Please draw the lid for a satellite receiver that stands on top of a small drone. Satellite signals at about 1.6 GHz come in through it, and it keeps dust and fingers off the antenna.

It closes a round dish, 38.5 mm across, with a pocket 27.6 mm wide. The dish has six 1.8 mm pilot holes, 5.1 mm deep, evenly spaced on a 16 mm radius. Inside, a 16 mm square antenna stands 0.3 mm above the dish's rim and should have at least 1 mm of air over it.

Nothing sits above the lid, but keep it under 6 mm thick. It sees sun, wind and propeller wash, no rain. Quantity: 20 a year.

Metal would blind the antenna, so the lid is plastic, and PA12 from the powder bed suits 20 pieces. It is 3.5 mm thick and as wide as the dish, with a 0.8 mm round on its top edge.

A recess 25.6 mm across and 2.3 deep leaves a 1.2 mm roof. The antenna's corners reach 11.3 mm from the centre, inside the recess's 12.8, and it has 2 mm of air above.

The ring outside the recess takes six 2.2 mm thread-cutting screws. Their holes are 2.5 mm, with 4.6 mm counterbores sunk 1.5 mm. That leaves 2 mm under each head, so a 6.5 mm screw reaches 4.5 mm into the dish and stops short of the pilot's end. The heads stand about 0.3 mm proud.

The part in FreeCAD (millimetres):

```python
"""Puck lid."""

import math

import FreeCAD as App
import Part
from FreeCAD import Vector

TAPPING_HOLE = 2.5
TAPPING_HEAD = 4.6
WALL = 1.2
PUCK_D = 38.5
PUCK_SPLIT = 277.5
PUCK_TOP = 281
PUCK_SCREW_R, PUCK_SCREWS, PUCK_SINK = 16, 6, 1.5
PUCK_ROOM = 27.6

height = PUCK_TOP - PUCK_SPLIT
lid = Part.makeCylinder(PUCK_D / 2, height)
top_edges = [e for e in lid.Edges if e.CenterOfMass.z > height - 0.01]
lid = lid.makeFillet(0.8, top_edges)

cuts = [Part.makeCylinder(PUCK_ROOM / 2 - 1, height - WALL)]
for i in range(PUCK_SCREWS):
    angle = 2 * math.pi * i / PUCK_SCREWS
    x, y = PUCK_SCREW_R * math.cos(angle), PUCK_SCREW_R * math.sin(angle)
    hole = Part.makeCylinder(TAPPING_HOLE / 2, height + 2, Vector(x, y, -1))
    head = Part.makeCylinder(TAPPING_HEAD / 2, PUCK_SINK + 1, Vector(x, y, height - PUCK_SINK))
    cuts += [hole, head]

result = lid.cut(cuts).removeSplitter()
Part.show(result)
```
